Fingers can reach through an open slot toward a belt drive in an instrument's housing; this guard stands between. It is upright, parallel to an end plate. Datum: y back from the housing's front face, z up from 1 mm above the slot's middle; the slot is open from z = -15 to 13.

- Three M4 standoffs end 20 mm off the end plate, at (y, z) = (11, -47), (14, 36) and (92, -20).
- Pulleys turn at (32, -33) and (89, 65.7); the second is adjustable by 2 mm up and down. Their flanges are 26 mm across and start 18.7 mm off the plate; 16 mm hubs stick out beyond. The belt between the flanges starts 16.9 mm off the plate. Both pulleys are inserted through the mounted guard.
- The front cover's inner face is y = 2.
- A carriage passes the guard with lugs below z = -57 and above z = 49, from y = 13 to 51. At the right end of its travel the bend of its energy chain passes under the guard at y = 55 to 77, up to z = -41.
- Motor standoffs, 7 mm hexagons, stand at (112, 28.7), (112, 102.7) and (66, 102.7). They carry the upper pulley's motor on a plate 25 mm off the end plate, which covers y = 58 to 120 and z = 19 to 113 and keeps fingers off what lies behind it.
- Must withstand a finger's push of 10 N. 250 a year.

A flat plate is enough: 1 mm steel DC01, laser cut and powder coated black. Steel is about three times as stiff as aluminium of that thickness, and there is only 1.3 mm between guard and pulley flanges.

The upper end has no screw of its own. The farthest point that a finger can push, (58, 90), lies 70 mm beyond the line through the screws at (14, 36) and (92, -20), and the third screw holds 69 mm behind that line. Taken as a strip 50 mm wide (I = 4.2 mm⁴), the guard gives 10 x 70² x (70 + 69) / (3 x 210,000 x 4.2) = 2.6 mm there. That is more than 1.3 mm, but the flanges face the openings and not the plate, and the belt runs 3.1 mm behind the guard, so nothing touches. The upper rear corner would give about 6 mm and reach the belt; there the motor plate, 4 mm in front, keeps fingers off.

The outline is stepped. In front, from y = 3 to 53, it runs from z = -54 to 46 and so passes between the carriage's lugs with 3 mm on each side. Behind the carriage it starts at z = -34, 7 mm above the energy chain, rises to z = 90 and covers the upper pulley. Its front edge is 1 mm from the cover.

The pulleys must pass through, so the lower hole is 28 mm for a 26 mm flange. The upper one is a slot of the same width with 4 mm between its centres, for the belt's adjustment. Once in place, the flanges stand close behind the openings and shut them: the gap is 1 mm sideways and 1.3 mm deep, and at the slot's ends 5 mm at most, too narrow for a finger.

CAD program (FreeCAD, mm):

```python
"""Belt guard. A wall between the slot and the X belt. The pulleys pass through it, and their flanges shut its holes."""

import math
import FreeCAD as App
import Part
from FreeCAD import Vector

RIGHT = Vector(1, 0, 0)
CLEAR = {3: 3.4, 4: 4.5, 5: 5.5, 6: 6.6}
SHAFT_Y = 32
X_SCREW_Z = -33
X_BELT_SPAN, X_BELT_ANGLE = 114, 60
X_MOTOR_Y, X_MOTOR_Z = SHAFT_Y + X_BELT_SPAN * math.cos(math.radians(X_BELT_ANGLE)), X_SCREW_Z + X_BELT_SPAN * math.sin(math.radians(X_BELT_ANGLE))
X_BELT_TAKE_UP = 4
GUARD_T = 1
GUARD_HOLE = 28
GUARD_SCREWS = [(11, -47), (14, 36), (92, -20)]
GUARD_FRONT, GUARD_REAR = (3, 53, -54, 46), (106, -34, 90)  # y0, y1, z0, z1 between the carriage's lugs; y1, z0, z1 behind them


def rod(d, y, z):
    """A rod through the guard's thickness."""
    return Part.makeCylinder(d / 2, GUARD_T, Vector(-GUARD_T, y, z), RIGHT)


def slot(d, length, y, z):
    """An upright slot through the guard's thickness, with the given length between its centres."""
    r, h = d / 2, length / 2
    a, b = Vector(0, y + r, z - h), Vector(0, y + r, z + h)
    c, e = Vector(0, y - r, z + h), Vector(0, y - r, z - h)
    wire = Part.Wire([
        Part.LineSegment(a, b).toShape(),
        Part.Arc(b, Vector(0, y, z + h + r), c).toShape(),
        Part.LineSegment(c, e).toShape(),
        Part.Arc(e, Vector(0, y, z - h - r), a).toShape(),
    ])
    return Part.Face(wire).extrude(RIGHT * -GUARD_T)


y0, y1, z0, z1 = GUARD_FRONT
y2, z2, z3 = GUARD_REAR
corners = [(y0, z0), (y1, z0), (y1, z2), (y2, z2), (y2, z3), (y1, z3), (y1, z1), (y0, z1), (y0, z0)]
outline = Part.makePolygon([Vector(0, y, z) for y, z in corners])
guard = Part.Face(outline).extrude(RIGHT * -GUARD_T)
guard = guard.makeFillet(2, [e for e in guard.Edges if e.BoundBox.XLength > GUARD_T / 2])

guard = guard.cut(rod(GUARD_HOLE, SHAFT_Y, X_SCREW_Z))
guard = guard.cut(slot(GUARD_HOLE, X_BELT_TAKE_UP, X_MOTOR_Y, X_MOTOR_Z))
for y, z in GUARD_SCREWS:
    guard = guard.cut(rod(CLEAR[4], y, z))

result = guard
Part.show(result)
```
